For 1,500 welding robots a year we need the support under the wire feeder.

- Origin: on top of the insulators, above the elbow axis; x forward, y left.
- It stands on four insulators with M5 threads in their tops, at x = −112 and 40, y = ±45. They keep the welding voltage off the arm, so the part may touch nothing else on it.
- The feeder weighs 5.3 kg. Its feet have holes for M5 at x = −192 and 72, y = ±72. Between the feet its body is 22 mm above their soles.
- A 36 mm supply hose and a 9 mm wire conduit leave the feeder's back at x = −200 and bend down behind it, moving as the arm moves.
- Hard stops load it with three times the feeder's weight, 156 N.
- Spatter and dust.

The feeder's feet reach 80 mm behind the rear insulators, so the shelf has to carry an overhang. Half of the 156 N on that lever is 6.2 N m. Across 180 mm of 5 mm sheet, less two screw holes, it gives 9 MPa. Plain S235 is ample, laser cut, bent, tapped and powder coated.

The 5 mm is set by the threads: the feeder's M5 screws go straight into the sheet, so no nuts have to be held underneath. The insulators' screws pass down through 5.5 mm holes, and their 5 mm heads fit under the feeder's body.

The plate is 367 mm long and runs back to x = −285, under the hoses. There it is bent down into a lip 34 mm high overall. A moving hose that touches the bend meets an 11 mm radius and not a cut edge, and the lip stiffens the free end. A hose that swings in under the shelf would chafe on the lip's lower edge if that were left square, as cut, so both its long corners are rounded to 2 mm before coating.

The model, in build123d:

```python
"""Feeder shelf."""

import math
from functools import cache
from types import SimpleNamespace as Sizes
from build123d import *

def corners(x0, x1, y0, y1):
    return [(x0, y0), (x1, y0), (x1, y1), (x0, y1)]


CLEAR = {3: 3.4, 4: 4.5, 5: 5.5, 6: 6.6, 8: 9, 10: 11}
SIDE = Plane.XZ  # sketches in (x, z), seen from the robot's right; heights on it are -y
TAPPED_SHEET = 5
BRACKET, BEND_R = TAPPED_SHEET, 6
INSULATORS = corners(-112, 40, -45, 45)
SHELF = (-285, 82, -90, 90)
SHELF_LIP = 34
LIP_EDGE = 2  # radius on the lip's lower corners, for a hose that swings in under the shelf
FEEDER = Sizes(rear=-125, front=110, half=92, high=186, outlet=(-28, 96))
FEEDER_X = -55
FEEDER_FEET = corners(FEEDER.rear - 12, FEEDER.front + 17, -72, 72)
CUT = Mode.SUBTRACT


def holes(spots, d, start, end, plane=Plane.XY, mode=CUT):
    add([plane * Pos(*spot, min(start, end)) * Solid.make_cylinder(d / 2, abs(end - start)) for spot in spots], mode=mode)


def shifted(spots, by):
    return [(x + by[0], y + by[1]) for x, y in spots]


def angle_plate(near, far, lip, start, end, plane):
    """A plate on z = 0 with a lip bent down at its far edge."""
    way = math.copysign(BRACKET, far - near)
    with BuildSketch(plane.offset(start)) as profile:
        Polygon((near, 0), (far - way, 0), (far - way, BRACKET - lip), (far, BRACKET - lip), (far, BRACKET), (near, BRACKET), align=None)
        for corner, radius in ((far - way, 0), BEND_R), ((far, BRACKET), BEND_R + BRACKET):
            fillet(profile.vertices().sort_by_distance(corner)[0], radius)
    extrude(profile.sketch, end - start, dir=plane.z_dir)


@cache
def make_feeder_shelf():
    with BuildPart() as shelf:
        angle_plate(SHELF[1], SHELF[0], SHELF_LIP, *SHELF[2:], SIDE)
        fillet(shelf.edges().filter_by(Axis.Y).group_by(Axis.Z)[0], LIP_EDGE)
        holes(INSULATORS, CLEAR[5], 0, BRACKET)
        holes(shifted(FEEDER_FEET, (FEEDER_X, 0)), 5, 0, BRACKET)
    return shelf.part


result = make_feeder_shelf()
```
